On a delivery robot, each drive wheel's fixed axle lies in an open-topped slot, and this piece closes the slot and clamps the axle. The axle is 20 mm thick with two level flats 17 mm apart. Measured from its centre line, the upper flat is 8.5 mm up and the top of the aluminium block round it 8 mm up. The slot is 20 mm wide and runs 40 mm through the block. M8 threads, 24 mm deep, open in the block's top 22 mm ahead of and behind the centre line. The wheel's brake sits flush against the block's outer side, so nothing may stand out there. The motor reacts on the axle with up to 30 N m, and the wheel pushes up with 520 N, 74 mm outboard of the block's middle. We need 400 a year, for indoor use.

The cap has to press on the axle's flat, not on the block, so it is a plain flat bar that bridges the 0.5 mm step. I use 6061-T6 bar, sawn to 40 x 64 x 12 mm and drilled 9 mm for the two M8 screws. The 40 mm matches the block, which leaves no gap to the brake. The holes give the M8 screws 0.5 mm of play each way, so push the cap inward, off the brake, before tightening them.

Tightened to 10 kN each, the screws press the 10.5 mm wide flat with 20 kN. It would take 20 kN x 5.25 mm = 105 N m to rock the axle loose, against 30 N m from the motor.

Thickness follows from that clamp. The cap's middle bends with 10 kN x (22 - 2.6) mm = 194 N m, and 12 mm gives 202 MPa, below the alloy's yield of about 240. A 10 mm bar would reach 291 MPa and bend. The screws therefore need a torque wrench, at about 16 N m.

CAD program (build123d, mm):

```python
"""Axle cap.

The origin is the middle of its underside, which lies on the axle's upper flat,
8.5 mm above the axle's centre line. The axle runs along x, and z points up.
"""

from build123d import *

CARRIER_W = 40
CAP_T = 12
CAP_L = 64
CLAMP_Y = 22
SIDES = (-1, 1)
UP = (0, 0, 1)
LOW = (Align.CENTER, Align.CENTER, Align.MIN)


def seat(point, out=UP):
    """A place whose z points out of the face that a part seats on."""
    level = Vector(UP).cross(Vector(out))
    return Plane(point, level if level.length > 1e-6 else (1, 0, 0), out).location


def holes(d, points, out=UP, depth=None):
    """Round holes in the piece being built: through, or so deep."""
    with Locations(*[seat(p, out) for p in points]):
        Hole(d / 2, depth)


with BuildPart() as cap:
    Box(CARRIER_W, CAP_L, CAP_T, align=LOW)
    holes(9, [(0, s * CLAMP_Y, CAP_T) for s in SIDES])

result = cap.part
```
